- Lifts an encoder's reading head to the level of its toothed wheel.
- Datum: the bearing housing's end face and the spindle axis.
- Wheel: 115.8 across, 12 to 21 from the datum. The head must stand 0.2 off its teeth, set with a feeler.
- Head: 18 radially x 32 x 13 deep, its near face 9 from the datum. Two M4 screws pass through it into threads in the housing, at radius 69 and 11 to each side.
- A lock nut, 110 across, turns beside the bracket; a cover with a 162 bore closes round it.
- Clean, dry room; no load but the head's 25 g. 400 a year.

This is a block of the right height, so it is milled from 6061 flat bar and tumbled. It is 9 thick, which puts the 13 deep head across the full width of the wheel.

Its outline copies the head's, 18 x 32 with 2 corner radii, so it stays 3 clear of the lock nut and inside the cover. Two 4.5 holes let the head's own M4 screws clamp both pieces at once. Their 0.25 of play each way lets head and bracket slide together until the 0.2 gap is right, so the bracket needs no slots.

The part in FreeCAD (millimetres):

```python
"""Encoder bracket."""

import FreeCAD as App
import Part
from FreeCAD import Vector

CLEARANCE = {4: 4.5, 5: 5.5, 6: 6.6, 8: 9, 14: 16}
COVER_X = 346
PILOT_L = 2
WHEEL_D = 115.8
READ_GAP = 0.2
READER_X = 357
READER = (18, 32, 13)
READER_SCREWS = ((69, -11), (69, 11))
READER_R = WHEEL_D / 2 + READ_GAP + READER[0] / 2

length, width = READER[:2]
height = READER_X - COVER_X - PILOT_L

bracket = Part.makeBox(length, width, height, Vector(READER_R - length / 2, -width / 2, 0))
corners = [e for e in bracket.Edges if abs(e.CenterOfMass.z - height / 2) < 1e-6]
bracket = bracket.makeFillet(2, corners)

for x, y in READER_SCREWS:
    bracket = bracket.cut(Part.makeCylinder(CLEARANCE[4] / 2, height + 2, Vector(x, y, -1)))

result = bracket
Part.show(result)
```
